The magnetic core of a small servo motor's rotor is a pack 30 mm long, built from identical sheets. Design the sheet.
- Shaft: knurled seat of 20.03 mm diameter, onto which the finished pack is pressed as one piece.
- Magnets: ten, evenly spaced, each 8.2 mm wide with a flat inner face 14 mm from the axis. They are bonded on, and must be placed without a jig.
- Torque: 3.75 N m peak, from magnets to shaft.
- Speed: up to 8000 rpm.
- The pack must hold together in handling, without welds or rivets.
- The core carries the flux from each magnet to the next.
- 1.2 million sheets a year.

At 1.2 million a year this is a blank from a fast press, in varnished M400-50A. Sixty sheets of 0.5 make the 30 mm.

The outline has ten flats at radius 14, each 8.4 wide, so a magnet has 0.1 of play on either side. Between flats a rib 0.7 to 1 mm wide stands 0.6 high: enough to place the magnet and take its side push while the glue cures.

The bore is 20.00, which gives 0.03 of interference on the knurled seat. That leaves 4 mm of iron under each flat for the flux.

Five half-sheared pegs of 1.6 mm, 0.25 high, lock each sheet into the last in the die. They sit at radius 12.1, with 1.3 mm of steel toward the bore and 1.1 toward the flat.

The part in FreeCAD (millimetres):

```python
"""Rotor lamination."""

import FreeCAD as App
import Part
from FreeCAD import Vector
from math import cos, radians, sin

CORE_SEAT_D = 20
POLES = 10
SHEET = 0.5
LOCK_D, LOCK_H, LOCK_GRIP = 1.6, 0.25, 0.02     # the half-sheared pegs by which the die locks each sheet into the last
CORE_LOCK_R = 12.1
CORE_LOCKS = 5
CORE_R = 14
MAGNET_W = 8.2


def polar(r, angle):
    return Vector(r * cos(radians(angle)), r * sin(radians(angle)), 0)


def circle_of(r, count, start):
    return [polar(r, start + k * 360 / count) for k in range(count)]


def rotor_outline():
    """Ten flats for the magnets, with a rib between each two."""
    flat = [
        Vector(CORE_R + 0.6, -MAGNET_W / 2 - 0.1, 0),
        Vector(CORE_R, -MAGNET_W / 2 - 0.1, 0),
        Vector(CORE_R, MAGNET_W / 2 + 0.1, 0),
        Vector(CORE_R + 0.6, MAGNET_W / 2 + 0.1, 0),
    ]
    turns = [App.Rotation(Vector(0, 0, 1), k * 360 / POLES) for k in range(POLES)]
    return [turn.multVec(p) for turn in turns for p in flat]


CORE_LOCK_PLACES = circle_of(CORE_LOCK_R, CORE_LOCKS, 0)


def rotor_face():
    points = rotor_outline()
    return Part.Face(Part.makePolygon(points + points[:1]))


face = rotor_face()
locks = CORE_LOCK_PLACES

lamination = face.extrude(Vector(0, 0, SHEET))
seat = Part.makeCylinder(CORE_SEAT_D / 2, SHEET)
sockets = [Part.makeCylinder(LOCK_D / 2, LOCK_H, p) for p in locks]
pegs = [Part.makeCylinder((LOCK_D + LOCK_GRIP) / 2, LOCK_H, p + Vector(0, 0, SHEET)) for p in locks]
lamination = lamination.cut([seat] + sockets).multiFuse(pegs).removeSplitter()

result = lamination
Part.show(result)
```
